- Bottom of the suction chamber in a scrap box, which collects cut wire ends from a machine. It must close the chamber airtight, and a drawer's tray slides on it.
- The box is painted sheet steel and stands on the ground. Its side walls, 1.5 mm thick, are 397 mm apart inside.
- Two upright legs, 2 mm thick, close the chamber at front and rear. They stand 355 mm apart inside and start 2 mm above the ground.
- The tray's underside runs 22 mm above the ground. It comes in through an opening in the front leg, whose lower edge is at 21.5 mm.
- Pressure in the chamber: 8 kPa below the air outside.
- The tray is pulled out and emptied once a shift.
- 60 a year, indoors.

Suction loads this floor more than scrap does. The outside air lifts it with 8 kPa x 0.397 x 0.355 m = 1,130 N. Held at all four edges, 2 mm sheet sees about 0.35 x 0.008 x 355² / 2² = 88 N/mm². With 1.5 mm it would be 157 N/mm², about where soft sheet can begin to yield.

DC01 bends easily and welds to the steel box. At 60 a year a laser-cut blank with two bends needs no tool of its own.

The side edges are folded into 20 mm flanges that lie flat against the box's walls, so that their lower edges can be welded from the open underside. They point down: the top stays flat for the tray, and 2 mm remain to the ground. Front and rear have no flanges. There the plain edges butt against the legs, 355 mm apart, and are welded along their length.

The top lies at 22 mm, 0.5 mm above the lower edge of the opening, so the tray doesn't catch on the leg.

CAD program (CadQuery, mm):

```python
"""Collector floor. Its top face lies at z = 0, which is 22 mm above the ground."""

import cadquery as cq

SHEET = 2
THIN = 1.5
END_FLANGE = 20
BOX_W = 400
CHAMBER_Y = BOX_W / 2 - END_FLANGE - 0.5

BOX_INSIDE = BOX_W - 2 * THIN
DEPTH = 2 * (CHAMBER_Y - SHEET)

inside = (
    cq.Workplane("XY", origin=(0, 0, -END_FLANGE))
    .box(BOX_INSIDE - 2 * SHEET, DEPTH, END_FLANGE - SHEET, centered=(True, True, False))
    .edges("|Y and >Z")
    .fillet(SHEET)
)

floor = (
    cq.Workplane("XY", origin=(0, 0, -END_FLANGE))
    .box(BOX_INSIDE, DEPTH, END_FLANGE, centered=(True, True, False))
    .edges("|Y and >Z")
    .fillet(2 * SHEET)
    .cut(inside)
)

result = floor
```
